- A technician hooks a finger behind this part to pull a fan module out of a running switch.
- It stands on a flat sheet-steel face, 0.76 mm thick, with two 2.9 mm holes, 33 mm apart on a level line. Both can be reached from behind with a screwdriver.
- Pull: up to 40 N, straight out from the face.
- It may stand out 19 mm at most, and needs at least 12 mm free for the finger.
- It must show blue from the aisle, the sign for air that flows into the switch.
- Handled with bare hands, indoors.
- Needed: 60,000 a year.

A rod bent to a U gives a round grip with no joints. I take 4 mm S235 steel. With 40 N at mid-bar and the legs treated as free supports, the moment is 40 × 33 / 4 = 330 N mm and the stress 53 MPa, well under the yield of 235.

The legs are 33 apart to suit the holes. The bar's centreline stands 15 out, so the handle takes 17 in all and leaves 13 behind the bar. Both bends have the same 4.5 mm radius, so one tool makes them.

The ends are drilled 7.5 deep and tapped M2.5 for 6, for screws from behind. The straight part of each leg is 10.5 long, so the drill never reaches the bend, and the thread keeps 0.75 mm of wall. Blue powder coat gives the colour, with the threads masked.

The part in OpenSCAD (millimetres):

```openscad
// Handle.

$fn = 96;

M2_5 = 2.5;
HANDLE_D = 4;
HANDLE_SPAN = 33;
HANDLE_OUT = 15;
HANDLE_R = 4.5;
HANDLE_TAP = 6;
HANDLE_CORE = 2.05;
HANDLE_DRILL = 7.5;

eps = 0.01;
x = HANDLE_SPAN / 2;

module leg() {
    translate([x, 0, 0])
        rotate([90, 0, 0])
            cylinder(d = HANDLE_D, h = HANDLE_OUT - HANDLE_R + eps);
}

module bend() {
    translate([x - HANDLE_R, -HANDLE_OUT + HANDLE_R, 0])
        rotate([0, 0, -90])
            rotate_extrude(angle = 90)
                translate([HANDLE_R, 0])
                    circle(d = HANDLE_D);
}

module grip() {
    translate([0, -HANDLE_OUT, 0])
        rotate([0, 90, 0])
            cylinder(d = HANDLE_D, h = HANDLE_SPAN - 2 * HANDLE_R + 2 * eps, center = true);
}

module tapped_hole() {
    translate([x, eps, 0])
        rotate([90, 0, 0]) {
            cylinder(d = M2_5, h = HANDLE_TAP + eps);
            cylinder(d = HANDLE_CORE, h = HANDLE_DRILL + eps);
        }
}

difference() {
    union() {
        grip();
        for (side = [0, 1])
            mirror([side, 0, 0]) {
                leg();
                bend();
            }
    }
    for (side = [0, 1])
        mirror([side, 0, 0])
            tapped_hole(); // tapped M2.5
}
```
